- One of two main beams across the travelling header of a car wash; wheels at its ends run on rails 2660 apart.
- Datum: mid-length, on the underside.
- Cross tubes 40 × 40 butt against its side at x = ±280 and ±1240, flush below; the outer ones end at ±1260.
- Legs hang from upright M10 bolts at x = ±910 and ±1060.
- Bumper plates are held by level M10 bolts at x = ±1155 and ±1200, 20 up.
- Feet of the cover's supports are held from above by M6 screws, 32 each side of x = ±390 and ±1170.
- Load: 1.27 kN spread along it, plus 0.94 kN up or down near x = ±985 when a leg catches.
- Damp, with soapy spray; 120 a year.

Bending between the rails decides the section. The spread load alone would sag a 40 × 40 × 2 tube about 22 mm. Making it 60 tall at the same wall and width brings that to 8 mm.

With a leg caught, the moment at the inner leg bolt is about 500 N m. Leaving out the metal lost to the hole, that gives about 115 MPa.

It is sawn from galvanised tube to 2520, flush with the outer cross tubes, and drilled. The M10 bolts would crush a 2 mm wall, so their holes are 16 through both walls, for welded sleeves: four upright and four level, the latter 20 above the underside. The cover's screws pull little, so eight 9 mm holes in the top wall alone take M6 rivet nuts. Galvanised stock keeps zinc inside the tube, where paint wouldn't reach.

The model, in CadQuery:

```python
"""Long member. The origin is at mid-length in the middle of the section, 30 above the underside."""

import cadquery as cq

SIDES = (-1, 1)  # left and right, or front and rear
RIVET_NUT_HOLE = {5: 7, 6: 9}
SMALL_TUBE, SMALL_WALL = 40, 2
HEADER_Z = 2400
BOW_X = (-1170, -390, 390, 1170)
BOW_BOLT_PITCH = 64
PAN_T = 1
CHASSIS_W = 2520
MEMBER_H = 60
SLEEVE_HOLE = 16
CHASSIS_Z = HEADER_Z + PAN_T
CHASSIS_MID = CHASSIS_Z + SMALL_TUBE / 2
MEMBER_MID = CHASSIS_Z + MEMBER_H / 2
BUMPER_BOLT_X = (1155, 1200)
LEG_BOLT_X = (910, 1060)


def square_tube(size, wall, length, taller=0):
    """Cold-formed hollow section (EN 10219, JIS G 3466) about its middle, along x."""
    outside = cq.Workplane("XY").box(length, size, size + taller).edges("|X").fillet(2 * wall)
    inside = cq.Workplane("XY").box(length, size - 2 * wall, size + taller - 2 * wall).edges("|X").fillet(wall)
    return outside.cut(inside)


HALF_TUBE = SMALL_TUBE / 2
LEG_HOLES = [(s * x, 0) for s in SIDES for x in LEG_BOLT_X]
BUMPER_HOLES = [(s * x, CHASSIS_MID - MEMBER_MID) for s in SIDES for x in BUMPER_BOLT_X]
BOW_HOLES = [(x + s * BOW_BOLT_PITCH / 2, 0) for x in BOW_X for s in SIDES]


def make_long_member():
    top = cq.Workplane("XY", origin=(0, 0, MEMBER_H / 2))
    side = cq.Workplane("XZ", origin=(0, -HALF_TUBE, 0))
    return (
        square_tube(SMALL_TUBE, SMALL_WALL, CHASSIS_W, taller=MEMBER_H - SMALL_TUBE)
        .copyWorkplane(top)
        .pushPoints(LEG_HOLES)
        .hole(SLEEVE_HOLE, MEMBER_H)
        .copyWorkplane(side)
        .pushPoints(BUMPER_HOLES)
        .hole(SLEEVE_HOLE, SMALL_TUBE)
        .copyWorkplane(top)
        .pushPoints(BOW_HOLES)
        .hole(RIVET_NUT_HOLE[6], 8)
    )


result = make_long_member()
```
